Two cover halves are held to a spray gun's 5 mm backbone plate by M4 × 16 socket screws, which pass right through from one side. We want one spacer that serves on both sides at the rear screws: four per gun, 200 a year.

Zero is the plate's face. The inside of the ABS cover lies 33.8 above it on the screw's axis, and slopes by 2.2°. The spacer is cemented to the cover.

On the right, the screw's head (7 across, 4 high) comes in through an 8 mm hole in the cover. On the left, a melted-in M4 insert, 5 across and 6 long, takes the thread; it lies flush with the plate. The spacers only carry the light covers and the clamping of the screws.

The spacer is cemented to ABS, so I make it from ABS rod: the same solvent joins both. At 200 a year, sawing and drilling need no mould.

A 12 mm rod is cut square at the plate and mitred by 2.2° at the cover, 33.8 mm away on the axis, so that the whole end ring meets the sloping wall.

One drilling serves both sides. A 4.6 mm hole goes through the first 6 mm and an 8 mm well runs on to the cover. On the right, the well lets the 7 mm head down onto the 6 mm floor, and the hole clears the screw. On the left, the same hole takes the insert over its full length. Were it as wide as the insert, 5 mm, the knurls would have no plastic to melt into and the left cover would not be held. At 4.6 mm they melt 0.2 mm into the wall all round, and the M4 screw still has 0.3 mm of room all round, so one drilling serves both sides.

The screw's length fits: 6 mm of floor and 5 mm of plate leave 5 mm of M4 × 16 in the insert. The well's wall is 2 mm, which gives about 63 mm² to cement.

The model, in CadQuery:

```python
"""Long shroud post. Bonded into a cheek. On the left its bore takes an insert, on the right its well a screw's head."""

import cadquery as cq
from math import cos, radians, sin, tan

SHROUD_HALF = 41
SHROUD_TAPER = 2.2
SHROUD_WALL = 2.3
SHROUD_POSTS, POST_D, POST_WELL, POST_FLOOR = {62: (-56, -143), 212: (-46, -112)}, 12, 8, 6  # x: the two y
POST_HOLE = 4.6  # the knurls of the 5 mm insert melt into it, and it clears the M4 screw
SPINE_T = 5


def polar(r, angle):
    return r * cos(radians(angle)), r * sin(radians(angle))


def slanted(z, tilt, x=0):
    """The plane through (x, 0, z) that rises toward +x."""
    c, s = polar(1, tilt)
    return cq.Plane(origin=(x, 0, z), xDir=(c, 0, s), normal=(-s, 0, c))


def post_length(x):
    return SHROUD_HALF - SHROUD_WALL - x * tan(radians(SHROUD_TAPER)) - SPINE_T / 2


x = min(SHROUD_POSTS)

above = cq.Workplane(slanted(post_length(x), -SHROUD_TAPER)).rect(2 * POST_D, 2 * POST_D).extrude(SHROUD_HALF)

post = (
    cq.Workplane("XY")
    .circle(POST_D / 2)
    .extrude(SHROUD_HALF)
    .faces(">Z")
    .workplane()
    .cboreHole(POST_HOLE, POST_WELL, SHROUD_HALF - POST_FLOOR)
    .cut(above)
)

result = post
```
